We need the short fore-and-aft member under the footplate of a stand-up mobility device. It joins two cross tubes, each 25 mm high, whose facing sides are 228 mm apart. The 4 mm footplate rests on the member and on both cross tubes, and is welded to all three. An 8 mm upright plate of the seat lift stands on the footplate over the member's centreline. A twin member runs parallel, 76.8 mm away between centres.

Nothing may hang below the cross tubes, which are 54 mm above the floor. The worst load is 150 N·m of bending at the front end, when a 100 kg rider sits on the back edge of the lowered seat. A rider may also put 1,200 N on the plate at mid-span. Expect wet shoes and knocks from thresholds. We use 1,200 a year.

The cross tubes fix the length at 228 mm and the height at 25 mm, which leaves the width and the wall to choose. I take S355 rectangular tube, 40 × 25 × 3, sawn square at both ends. It needs no holes or machining and is powder coated once the frame is welded.

The section modulus about the level axis is roughly 2,440 mm³, so 150 N·m gives 61 MPa. A 1,200 N step at mid-span, taken as a simple beam, gives 1,200 × 228 ÷ 4 = 68 N·m, or 28 MPa. Both are far below 355 MPa, which leaves margin for thresholds hit at speed.

The 40 mm width puts 16 mm of tube on either side of the upright plate, so the plate's load comes down well inside the rail. It also leaves 36.8 mm between the twins for welding.

The model, in build123d:

```python
"""Middle rail."""

from build123d import *

RAIL_H = 25
TUBE_WALL = 3
POST = 40
POST_Y = 107
POST_BACK = POST_Y + POST / 2
CROSS_W = 50
MID_RAIL_W = 40
REAR_CROSS_Y = 430
w = MID_RAIL_W
h = RAIL_H
wall = TUBE_WALL
plane = Plane.XZ
start = -POST_BACK - CROSS_W
end = CROSS_W / 2 - REAR_CROSS_Y

with BuildPart() as part:
    with BuildSketch(plane.offset(start)):
        RectangleRounded(w, h, 1.5 * wall)
        RectangleRounded(w - 2 * wall, h - 2 * wall, wall / 2, mode=Mode.SUBTRACT)
    extrude(amount=end - start)

result = part.part
```
